- Job: drives the wheel gear of a small classroom robot from a gear motor.
- Datum: the motor's front face, on the shaft axis.
- Shaft: 4 mm diameter with a flat 1.5 mm from its axis; it ends 12.5 mm out.
- Mating gear: 20 teeth, module 1.5, 20° pressure angle, 22.55 mm away, teeth from 6.5 to 12.5 mm out. The gear pair must reduce 2:1.
- The motor's face must not be rubbed.
- Torque 90 mNm at 98 rpm; 0.18 Nm at the current limit, in both directions.
- The gearbox bears 100 N along its shaft while the pinion is fitted.
- Runs dry and open, indoors.
- 40,000 a year.

Two to one against 20 teeth means 10 teeth, on a 15 mm pitch circle. The peak tooth force is 0.18 / 0.0075 = 24 N. With one tooth taking it all at its tip, the push across the tooth is 0.18 / 0.00872 = 20.6 N, 3.1 mm above a root 1.74 mm thick. Over the full 6 mm face that gives 6 × 20.6 × 3.1 / (6 × 1.74²), about 21 MPa at the root. Conditioned PA6 yields at about 45 MPa, which lets us mould the pinion in it instead of cutting it from metal.

The corners at the tooth roots have a radius of 0.3 mm. By the handbook curves for a stepped bar in bending, that raises the stress locally about 1.6 times, to 34 MPa; a nearly sharp corner of 0.05 mm would raise it about 3 times, to 63 MPa, which is past yield. The radius ends 5.9 mm from the axis, and the mating gear's tips come no nearer than 6.05 mm.

A hub 8 mm across carries the bore back to 1 mm from the motor, so the pinion is held straight along 11.5 mm of shaft. The D-shaped bore takes the torque on the shaft's flat.

A tight fit over that whole length would load the gearbox during pressing. Only the outer 2 mm are tight, by 0.08 mm; the rest has 0.04 mm of play, and the inner end has a lead-in cone. The pinion is conditioned in damp air first, which makes PA6 more yielding. The pressing force is estimated at 63 N and has to be tested against the 100 N limit.

CAD program (FreeCAD, mm):

```python
"""Pinion. z = 0 is its outer end, 12.5 mm out from the motor's front face, and the motor lies toward -z. The flat carries the torque, and a short land keeps it on. It is conditioned in damp air before it is pressed on, since the gearbox alone backs the shaft."""

import math
import FreeCAD as App
import Part
from FreeCAD import Vector

DRAFT = 1
ROD_D = 4
MODULE = 1.5
PINION_TEETH = 10
PRESSURE = 20
BACKLASH = 0.25
ROOT_ROUND = 0.3  # in the corners between the teeth; it ends short of the mating gear's tips
GEAR_W = 6
GEAR_AT = 12.5
PINION_HUB_D = 8
PINION_GAP = 1
SHAFT_FLAT = 1.5
PINION_LAND, PINION_PLAY = 2, 0.04  # only the outer end of the pinion's bore is tight; the rest slides on the shaft
PRESS = 0.08
Z = Vector(0, 0, 1)
BOTH = (-1, 1)


def polar(radius, degrees):
    return Vector(radius * math.cos(math.radians(degrees)), radius * math.sin(math.radians(degrees)), 0)


def spline(points):
    curve = Part.BSplineCurve()
    curve.interpolate(points)
    return curve.toShape()


def teeth(count):
    """Involute spur teeth, the first on +x; below the base circle the pinion's flank is undercut a little for the mate's tip."""
    pitch = MODULE * count / 2
    base, tip, root = pitch * math.cos(math.radians(PRESSURE)), pitch + MODULE, pitch - 1.25 * MODULE
    involute = lambda r: math.degrees(math.tan(math.acos(min(base / r, 1))) - math.acos(min(base / r, 1)))
    half = lambda r: 90 / count - math.degrees(BACKLASH / 4 / pitch) + involute(pitch) - involute(r)
    radii = [base + (tip - base) * f for f in (0, 0.2, 0.55, 1)]
    edges = []
    for k in range(count):
        at, step = 360 * k / count, 360 / count
        foot = half(base) * (0.95 if count < 17 else 1.05)
        rise, fall = [[polar(r, at + s * half(r)) for r in radii] for s in BOTH]
        edges += [
            Part.LineSegment(polar(root, at - foot), rise[0]).toShape(),
            spline(rise),
            Part.LineSegment(rise[-1], fall[-1]).toShape(),
            spline(fall[::-1]),
            Part.LineSegment(fall[0], polar(root, at + foot)).toShape(),
            Part.Arc(polar(root, at + foot), polar(root - 0.1, at + step / 2), polar(root, at + step - foot)).toShape(),
        ]
    return Part.Face(Part.Wire(edges))


def shaft_section(less=0):
    """The motor's 4 mm shaft with its flat."""
    radius, flat = (ROD_D - less) / 2, SHAFT_FLAT - less / 2
    y = math.sqrt(radius**2 - flat**2)
    top, bottom = Vector(flat, y, 0), Vector(flat, -y, 0)
    arc = Part.Arc(top, Vector(-radius, 0, 0), bottom).toShape()
    return Part.Face(Part.Wire([arc, Part.LineSegment(bottom, top).toShape()]))


pinion = teeth(PINION_TEETH).extrude(Z * -GEAR_W)
# the upright edges nearest the axis are the root corners
root_corners = [
    e for e in pinion.Edges
    if e.BoundBox.ZLength > GEAR_W / 2
    and math.hypot(e.CenterOfMass.x, e.CenterOfMass.y) < MODULE * PINION_TEETH / 2 - MODULE
]
pinion = pinion.makeFillet(ROOT_ROUND, root_corners)

hub_h = GEAR_AT - PINION_GAP - GEAR_W
hub_end = PINION_HUB_D / 2 - hub_h * math.tan(math.radians(DRAFT))
pinion = pinion.fuse(Part.makeCone(PINION_HUB_D / 2, hub_end, hub_h, Z * -GEAR_W, Z * -1))

pinion = pinion.cut(shaft_section(PRESS).extrude(Z * -PINION_LAND))
pinion = pinion.cut(shaft_section(-PINION_PLAY).translated(Z * -PINION_LAND).extrude(Z * -GEAR_AT))
pinion = pinion.cut(Part.makeCone(ROD_D / 2 + 0.4, ROD_D / 2 - 0.6, 1, Z * (PINION_GAP - GEAR_AT)))

result = pinion
Part.show(result)
```
